The oil cooler of our vacuum pump is a coil round a fan, made in two halves. This is the hot half: oil enters at about 95 °C, at up to 0.7 bar and an estimated 4 litres a minute.

Datum: shaft axis and the pump cylinder's fan-end face; x toward the motor, y away from the oil tank, z up, in mm.

- Inlet: cutting-ring union for 12 mm tube, along x at y -139, z -106. Its socket is 18 deep and ends at x 70.
- A guard at x 10 has a 16 mm hole on that line.
- Two combs space the turns at 13.5 pitch and 149 mean radius.
- The other half, 3.7 m long, is welded on at x -49.7, y -29.8, z -146.
- Fan blades: 256 diameter, x -104 to -54.
- A collar ends at x -110; the hood's walls stand 169 from the axis.

Yearly need: 400.

Both halves together take 7.5 m of tube, more than a usual 6 m length, so this one ends in a plain cut for a butt weld. I bend it from 12 x 1.2 mm mild steel tube, which takes cutting rings and welds easily. Pressure hardly loads it: 0.07 x 9.6 / (2 x 1.2) = 0.3 N/mm².

The tube makes 3.8 turns, starting at x -101. That puts the hottest oil right round the blades, where the air leaves the fan. The turns offer 3.56 m x π x 0.012 m = 0.13 m² of surface. At the combs' pitch, 1.5 mm stays open between them for the air, and the fan's rim runs 15 mm inside the coil.

The inlet leg leaves the first turn on a tangent and bends through a 30 mm radius to run along the shaft. It passes 14 mm outside the other turns and through the middle of the guard's hole, so the finished coil slides in from the fan's end. Paint protects the outside.

CAD program (CadQuery, mm):

```python
"""Supply coil. The hot half of the oil cooler. The coil takes 7.5 m of tube, so two lengths are butt welded.
Origin on the shaft's axis, 6 mm from the cylinder's fan-end face toward the motor: x here is 6 less than from that face"""

from math import acos, atan2, cos, degrees, hypot, pi, radians, sin, tan
import cadquery as cq

AXIS_Z = 210
BORE_D = 200
ROTOR_D = 172
TOP_GAP = 0.1
ECC = (BORE_D - ROTOR_D) / 2 - TOP_GAP
CYL_BOLT_R = 117
GALLERY_Z = -ECC - CYL_BOLT_R
PAD_Y = -155
FEED_FACE = 82
OIL_TUBE = 12
TUBE_WALL, TUBE_BEND = 1.2, 30
COIL_R, COIL_X, COIL_PITCH, COIL_FULL_TURNS = 149, -107, 13.5, 7
BANJO = 16  # height of the tube
SOCKET = 18
UNION_X = 70
UNION_L = 48
TANK_Y, TANK_Z = -334, 38
TANK_PAD = PAD_Y - TANK_Y
RISE = AXIS_Z - TANK_Z
PICKUP_Z = 66
X = cq.Vector(1, 0, 0)


def around(r, angle, z=0):
    """y and z at a radius and angle from an axis at height z."""
    return r * sin(radians(angle)), z + r * cos(radians(angle))


SUPPLY = (TANK_Y + TANK_PAD + BANJO, PICKUP_Z - RISE)  # y and z of the coil's two legs
DELIVERY = (FEED_FACE + BANJO, GALLERY_Z)
COIL_LEG_END = UNION_X - UNION_L / 2 + SOCKET
COIL_START = degrees(atan2(*SUPPLY) + acos(COIL_R / hypot(*SUPPLY)))
COIL_END = 360 * COIL_FULL_TURNS + degrees(atan2(*DELIVERY) - acos(COIL_R / hypot(*DELIVERY)))
COIL_MIDDLE = (COIL_START + COIL_END) / 2


def coil_x(angle):
    return COIL_X + (angle - COIL_START) / 360 * COIL_PITCH


# Wound round the fan from the coil's start to its middle
steps = COIL_FULL_TURNS + 1
step = (COIL_MIDDLE - COIL_START) / steps
arc = cq.Wire.makeHelix(COIL_PITCH, COIL_PITCH * step / 360, COIL_R, lefthand=True)
turns = []
for k in range(steps):
    a = COIL_START + k * step
    place = cq.Plane(origin=(coil_x(a), 0, 0), xDir=(0, *around(1, a)), normal=(1, 0, 0))
    turns += arc.moved(cq.Location(place)).Edges()

# The leg leaves the coil along its tangent and is bent along the shaft
point = cq.Vector(COIL_X, *around(COIL_R, COIL_START))
way = cq.Vector(COIL_PITCH / (2 * pi), *around(COIL_R, COIL_START + 90))
knee = point + way * ((SUPPLY[1] - point.z) / way.z)
end = cq.Vector(COIL_LEG_END, knee.y, knee.z)
to_coil = (point - knee).normalized()
setback = TUBE_BEND / tan(X.getAngle(to_coil) / 2)
bend_start, bend_end = knee + X * setback, knee + to_coil * setback
leg = [
    cq.Edge.makeLine(end, bend_start),
    cq.Edge.makeTangentArc(bend_start, X * -1, bend_end),
    cq.Edge.makeLine(bend_end, point),
]

path = cq.Wire.assembleEdges(leg + turns)
result = (
    cq.Workplane("ZY", origin=end.toTuple())
    .circle(OIL_TUBE / 2)
    .circle(OIL_TUBE / 2 - TUBE_WALL)
    .sweep(path, transition="transformed")
)
```
